- Closes the left-hand corner of an arched machine hood, between its top sheet and its upright side strip.
- Datum: the arch's axis, which lies across the machine, and the machine's centre plane.
- Top sheet: edge 278 mm from the centre plane, underside at 1,469.5 mm radius.
- Side strip: inner face 315 mm from the centre plane, top edge at 1,433 mm radius.
- Both follow the arch for 34.5° forward of its crown, then run straight and level for 367 mm behind it.
- People lean and kneel on it; it gets rained on and scraped.
- No press tool can be afforded.
- 200 a year.

A pressed, doubly curved corner is ruled out by its tool, so the corner becomes a plain bevel. The gap between the two edges is about 37 mm sideways and 37 mm in height, which a 52 mm wide flat bar spans at 45°.

Along the arch a 45° strip is part of a cone. Its upper edge must come out about 22 mm longer than its lower one (36.8 mm × 34.5°). Rolling alone doesn't lengthen an edge, so the bar is cut from sheet and not from straight stock: curved in the flat for some 874 mm at 2,054 mm mean radius (1,452 mm / sin 45°), with its upper edge on the outside of the curve, and straight for the last 367 mm. The curved length is then rolled on a cone, at 1,452 mm mean radius from the arch's axis.

S235 rolls and welds easily. The bar is 3 mm thick, so it bears a knee and takes the welds along both edges without burning through. After welding it is powder coated with the hood.

The part in FreeCAD (millimetres):

```python
"""Hood shoulder left.

The origin is the middle of the bar's section at the arch's crown: 1,452.2 mm above the arch's axis
and 297.4 mm to the left of the machine's centre plane. x runs to the rear, y to the right, z up.
"""

from math import sqrt
import FreeCAD as App
import Part
from FreeCAD import Vector

ARCH = (1045, -712)
ARCH_R = 1400
HOOD_T, HOOD_RISE, HOOD_HALF, HOOD_SWEEP, HOOD_END = 2.5, 72, 278, 34.5, 1412
SHOULDER_W = 52
SHOULDER_T = 3
LEFT = Vector(0, -1, 0)
SHOULDER_AT = (HOOD_HALF + (SHOULDER_W + SHOULDER_T) / 2 / sqrt(2), ARCH_R + HOOD_RISE - HOOD_T - (SHOULDER_W - SHOULDER_T) / 2 / sqrt(2))  # y and radius

w, t = SHOULDER_W / 2, SHOULDER_T / 2
bar = Part.Face(Part.makePolygon([
    Vector(0, -w, -t),
    Vector(0, w, -t),
    Vector(0, w, t),
    Vector(0, -w, t),
    Vector(0, -w, -t),
]))
bar = bar.rotated(Vector(0, 0, 0), Vector(1, 0, 0), 45)

straight = bar.extrude(Vector(HOOD_END - ARCH[0], 0, 0))
arch = bar.revolve(Vector(0, 0, -SHOULDER_AT[1]), LEFT, HOOD_SWEEP)

result = straight.fuse(arch).removeSplitter()
Part.show(result)
```
